- Fixed pin on which a belt's tension roller turns.
- It sits in an aluminium bar, 8 mm thick, with a reamed 12 mm hole. The bar's outer face lies on a wall.
- An M5 screw comes through a slot in the wall and reaches 7 mm past the wall's face into the pin. Its pull has to clamp the bar to the wall.
- The roller is 18 mm long and stands 1 mm clear of the bar's inner face. It has a ball bearing flush with each end: bore 12, width 6, inner ring 15.8 mm outside. The bearings' outer rings are tight in the roller and turn with it.
- The belt loads the roller with up to 300 N at its middle.
- Closed and dry, with no upkeep between repairs, when the roller must come off.
- 8 a year.

The screw's pull has to reach the bar, so the pin has a collar, 15 mm across, that bears on the bar's inner face. The spigot behind it is 7.5 mm long in an 8 mm bar. It ends 0.5 mm short of the wall, so the wall clamps the bar and not the pin's end. At 12.03 mm it is pressed in, and can't turn while the screw is tightened. The M5 thread is 10 mm deep, and the screw fills 6.5 mm of it.

The collar is 1 mm thick, which is just the clearance the roller needs. It touches only the bearing's inner ring. The load doesn't turn round these standing rings, so they may slide on: the pin is 11.99 mm there. A circlip beyond the roller holds it and comes off for repairs.

Bending is small: 300 N × 10 mm = 3 N m, or about 18 N/mm² on 12 mm.

I turn the pin from stainless 303. It needs no coating against rust, which would thicken the bearing seat.

The model, in OpenSCAD:

```openscad
// Short tensioner pin.

$fn = 96;
eps = 0.01;

AXLE_D = 12;
LEAD_IN = 0.5;
COLLAR_D = 15;
COLLAR_W = 1.5;
GROOVE_D = 11.5;  // DIN 471 12 x 1
GROOVE_W = 1.1;
WALL_T = 8;
OUTER_OUT = 143;
ROOM_OUT = OUTER_OUT - WALL_T;
SLIDE_T = 8;
ROLLER_L = 18;
PIN_SPIGOT_L = 7.5;
PIN_END = 1.5;
PULLEY_FACE = 19;
PULLEY_FLANGE = 1;
PULLEY_HUB_L = 6;
BELT_MID = PULLEY_FLANGE + PULLEY_FACE / 2;
PULLEY_L = PULLEY_FACE + 2 * PULLEY_FLANGE + PULLEY_HUB_L;
OUTER_ROW = ROOM_OUT - COLLAR_W - PULLEY_L;
THREAD_D = 5;
THREAD_PITCH = 0.8;

PIN_FOOT = ROOM_OUT - SLIDE_T + PIN_SPIGOT_L;
PIN_SPIGOT_D = AXLE_D + 0.03;  // pressed into the slide
PIN_D = AXLE_D - 0.01;         // 12 g6 in the bearings
PIN_TAP = 10;
SHORT_SHOULDER = PIN_FOOT - OUTER_ROW - BELT_MID - ROLLER_L / 2;
PIN_GROOVE = ROLLER_L + 0.2;  // from the shoulder
shoulder = SHORT_SHOULDER;

spigot = PIN_SPIGOT_D / 2;
r = PIN_D / 2;
groove = shoulder + PIN_GROOVE;
length = groove + GROOVE_W + PIN_END;

// Tapped blind hole that runs up from z = 0, with its tap drill beyond the thread.
module blind_hole(size, pitch, depth) {
    translate([0, 0, -eps]) {
        cylinder(d = size, h = depth + eps);
        cylinder(d = size - pitch, h = depth + 3 * pitch + eps);
    }
}

module pin() {
    difference() {
        rotate_extrude()
            polygon([
                [0, 0], [spigot - LEAD_IN, 0], [spigot, LEAD_IN], [spigot, PIN_SPIGOT_L],
                [COLLAR_D / 2, PIN_SPIGOT_L], [COLLAR_D / 2, shoulder],
                [r, shoulder], [r, groove],
                [GROOVE_D / 2, groove], [GROOVE_D / 2, groove + GROOVE_W],
                [r, groove + GROOVE_W], [r, length - LEAD_IN], [r - LEAD_IN, length], [0, length]
            ]);
        blind_hole(THREAD_D, THREAD_PITCH, PIN_TAP);
    }
}

pin();
```
